A toy quadcopter of about 31 g needs a cover over its electronics. It is also the face of the product. Datum: craft's middle on the floor, x rearward, z up.

- It meets the hull at z = 17.3, flush with an outline of these half widths: 5.3 at x = −35.3, 10.6 at −22, 15.0 at 0, 12.0 at 9, 6.8 at 25, 4.9 at 37.8. The nose end bows out 0.45.
- Hull ribs at x = −6 and 0.5 rise to z = 18.5; at the seam their outer faces lie 1.2 inside the outline.
- The hull has two round sockets at x = −32.3 and 30, y = 0: bore 3.3, floor at z = 16.0, with a 1.6 hole through that 1.0 thick floor, open from below. Above the rear socket lies a circuit board, z = 17.0 to 17.8, with a 3.5 hole on the same axis.
- Inside, a foam block reaches z = 21.3 at y = 7 and an aerial z = 23 at x = 7.
- Stay below z = 36.
- Survives 1 m falls indoors and can be taken off for repair.
- 200,000 a year.

The cover has to be light, glossy and tough, so I mould it in ABS with a 1.0 mm wall. That leaves 0.2 mm to the hull's ribs, which keep the long sides flush without clips.

The section narrows upward from the seam, and the two ends lean 2 degrees, so the shell leaves a simple two-part mould. The crown rises to 31.8 mm near the middle, well clear of foam and aerial, and falls toward nose and tail. Narrow creases separate cheeks, flanks and centre panel, and they stiffen the thin skin. Four fine grooves run along the tail. The wall is not 1.0 mm everywhere: it thins to about 0.85 mm along the middle of the crown, and to about 0.8 mm in the grooves.

Two bosses of 3.0 mm reach down into the 3.3 mm sockets and locate the shell. Their 1.1 mm pilot holes take 1.4 x 4 tapping screws from below, so no screw shows on top. With 1.0 mm of socket floor under the head, 3 mm of screw is left in the boss. The pilots are 4.1 mm deep at the nose and 5.2 at the tail, and neither breaks through the skin.

The model, in CadQuery:

```python
"""Canopy."""

import math
import cadquery as cq

CANOPY_WALL = 1.0
DRAFT = 0.6
LEAN = math.tan(math.radians(DRAFT))
CANOPY = [
    (-36.0, 4.95, 4.75, 19.1, 4.2, 19.3, 19.4, 0.0, 0.0),
    (-29.5, 7.95, 7.5, 21.2, 5.0, 22.9, 23.2, 0.1, 0.0),
    (-22.0, 10.6, 10.0, 22.7, 5.4, 26.3, 26.8, 0.2, 0.0),
    (-14.5, 12.65, 12.0, 23.8, 5.7, 29.0, 29.7, 0.4, 0.0),
    (-8.0, 13.85, 13.2, 24.4, 5.8, 30.5, 31.4, 0.6, 0.0),
    (-4.0, 14.5, 13.6, 24.5, 5.8, 30.7, 31.8, 0.75, 0.0),
    (0.0, 15.0, 13.4, 24.4, 5.7, 30.0, 31.3, 0.7, 0.0),
    (4.0, 14.35, 12.1, 24.4, 5.2, 28.8, 30.0, 0.5, 0.05),
    (9.0, 12.0, 10.2, 24.3, 4.3, 27.3, 28.1, 0.35, 0.15),
    (16.0, 9.2, 7.9, 23.2, 3.2, 25.4, 25.9, 0.25, 0.2),
    (25.0, 6.8, 5.8, 21.8, 2.1, 23.2, 23.5, 0.15, 0.2),
    (38.5, 4.75, 3.65, 19.5, 1.4, 20.2, 20.3, 0.05, 0.2),
]
CREASE_W, STATIONS, END_DRAFT = 0.6, 38, 2
NOSE_X, NOSE_BULGE, TAIL_X = -35.3, 0.45, 37.8
SEAM_Z = 17.3
SCREW_D = 1.4
PILOT_D = 1.1
BOSS_D = 3.0
CANOPY_SCREW_XS = (-32.3, 30)
PILOT_DEPTHS = (4.1, 5.2)
CANOPY_BOSS_Z = 16.0


def steps(first, last, count):
    return [first + (last - first) * k / (count - 1) for k in range(count)]


def canopy_row(x):
    """The canopy's row at x, on curves that pass through the given rows and never overshoot them."""
    k = min(max(sum(row[0] <= x for row in CANOPY) - 1, 0), len(CANOPY) - 2)
    h = CANOPY[k + 1][0] - CANOPY[k][0]
    t = (x - CANOPY[k][0]) / h

    def rate(j, i):
        return (CANOPY[j + 1][i] - CANOPY[j][i]) / (CANOPY[j + 1][0] - CANOPY[j][0])

    def slope(j, i):
        p, q = rate(max(j - 1, 0), i), rate(min(j, len(CANOPY) - 2), i)
        return 2 * p * q / (p + q) if p * q > 0 else 0

    return [(1 - t) ** 2 * ((1 + 2 * t) * CANOPY[k][i] + t * h * slope(k, i)) + t * t * ((3 - 2 * t) * CANOPY[k + 1][i] + (t - 1) * h * slope(k + 1, i))
            for i in range(1, len(CANOPY[0]))]


def half_width(x, inset=0.0):
    """Half the width of the seam at x, or of a line that runs inset inside it."""
    return canopy_row(x)[0] - inset * math.hypot(1, canopy_row(x + 0.5)[0] - canopy_row(x - 0.5)[0])


def canopy_net(x):
    """Half a section in y and z: foot, cheek, shoulder, flank, ridge, crown. Cheek, flank and crown are the curves' handles."""
    w, shoulder_y, shoulder_z, ridge_y, ridge_z, top, bulge, _ = canopy_row(x)
    shoulder, ridge = cq.Vector(shoulder_y, shoulder_z), cq.Vector(ridge_y, ridge_z)
    fall = (shoulder - ridge).normalized()
    cheek = cq.Vector(w - 0.2 * (w - shoulder_y), SEAM_Z + 0.6 * (shoulder_z - SEAM_Z))
    flank = (shoulder + ridge) * 0.5 + cq.Vector(-fall.y, fall.x) * (2 * bulge)
    return [cq.Vector(w, SEAM_Z), cheek, shoulder, flank, ridge, cq.Vector(0, 2 * top - ridge_z)]


def mirrored_section(x, curves, crown):
    """A section across x from the curves of its +y side, from the foot up, and the crown's handle."""
    def flip(p):
        return cq.Vector(-p.x, p.y)

    around = [*curves, (curves[-1][-1], crown, flip(curves[-1][-1])), *[[flip(p) for p in reversed(curve)] for curve in reversed(curves)], (flip(curves[0][0]), curves[0][0])]
    return cq.Wire.assembleEdges([cq.Edge.makeBezier([cq.Vector(x, p.x, p.y) for p in curve]) for curve in around])


def skin_section(x):
    """Shoulder and ridge are narrow strips: creases at the front, grooves along the tail."""
    foot, cheek, shoulder, flank, ridge, crown = canopy_net(x)
    reach, sink = min(CREASE_W / 2, (shoulder - ridge).Length / 4), cq.Vector(0, -2 * canopy_row(x)[-1])
    a, b, c, d = (p + (q - p).normalized() * reach for p, q in ((shoulder, cheek), (shoulder, flank), (ridge, flank), (ridge, crown)))
    return mirrored_section(x, [(foot, cheek, a), (a, shoulder + sink, b), (b, flank, c), (c, ridge + sink, d)], crown - cq.Vector(0, d.y - ridge.y))


def room_section(x):
    """The same net one wall further in, open below the seam."""
    net, ahead, behind = canopy_net(x), canopy_net(x - 0.5), canopy_net(x + 0.5)
    legs = [(q - p).normalized() for p, q in zip(net, net[1:])]
    normals = [cq.Vector(leg.y, -leg.x) for leg in legs]
    normals = [normals[0], *normals, cq.Vector(-normals[-1].x, normals[-1].y)]
    inner = []
    for p, before, after, n, m in zip(net, ahead, behind, normals, normals[1:]):
        slope = (n + m).normalized().dot(after - before)
        inner.append(p - (n + m) * (CANOPY_WALL * math.hypot(1, slope) / (1 + n.dot(m))))
    inner[0] = cq.Vector(half_width(x, CANOPY_WALL) + 0.03, SEAM_Z - 0.5)
    inner[4] = cq.Vector(0.85 * inner[4].x, inner[4].y + 0.15 * (inner[5].y - inner[4].y))
    inner[3] = (inner[2] + inner[4]) * 0.5 + (net[3] - (net[2] + net[4]) * 0.5) * 0.8
    return mirrored_section(x, [inner[0:3], inner[2:5]], inner[5])


def canopy_ends(inset):
    """The blank that gives the bowed nose and the square tail."""
    nose_half = half_width(NOSE_X)
    radius = (nose_half ** 2 + NOSE_BULGE ** 2) / (2 * NOSE_BULGE) - inset
    lean = math.tan(math.radians(END_DRAFT))
    nose = cq.Solid.makeCone(
        radius + lean, radius - 19 * lean, 20,
        pnt=cq.Vector(NOSE_X - NOSE_BULGE + inset + radius, 0, SEAM_Z - 1),
    )
    x0, x1 = -10, TAIL_X - inset + lean
    tail = (
        cq.Workplane("XY", origin=((x0 + x1) / 2, 0, SEAM_Z - 1))
        .rect(x1 - x0, 40)
        .extrude(20, taper=END_DRAFT)
    )
    return cq.Workplane(obj=nose).union(tail)


def canopy_skin():
    skin = cq.Solid.makeLoft([skin_section(x) for x in steps(CANOPY[0][0], CANOPY[-1][0], STATIONS)])
    return cq.Workplane(obj=skin).intersect(canopy_ends(0), clean=False)


def canopy_boss(x, depth):
    """A drafted boss with its pilot hole, open at the bottom."""
    return (
        cq.Workplane("XZ", origin=(x, 0, CANOPY_BOSS_Z))
        .polyline([
            (SCREW_D / 2, 0),
            (BOSS_D / 2, 0),
            (BOSS_D / 2 + 10 * LEAN, 10),
            (0, 10),
            (0, depth),
            (PILOT_D / 2, depth),
            (PILOT_D / 2, 0.3),
        ])
        .close()
        .revolve(360, (0, 0, 0), (0, 1, 0))
    )


def canopy_room():
    room = cq.Solid.makeLoft([room_section(x) for x in steps(NOSE_X, TAIL_X, STATIONS)])
    return cq.Workplane(obj=room).intersect(canopy_ends(CANOPY_WALL))


def make_canopy():
    front, back = (canopy_boss(x, depth) for x, depth in zip(CANOPY_SCREW_XS, PILOT_DEPTHS))
    bosses = front.union(back)
    hollow = canopy_room().cut(bosses)
    below_seam = cq.Workplane("XY", origin=(0, 0, SEAM_Z - 10)).box(100, 100, 10, centered=(True, True, False))
    stubs = bosses.intersect(below_seam)
    return canopy_skin().cut(hollow).union(stubs)


result = make_canopy()
```
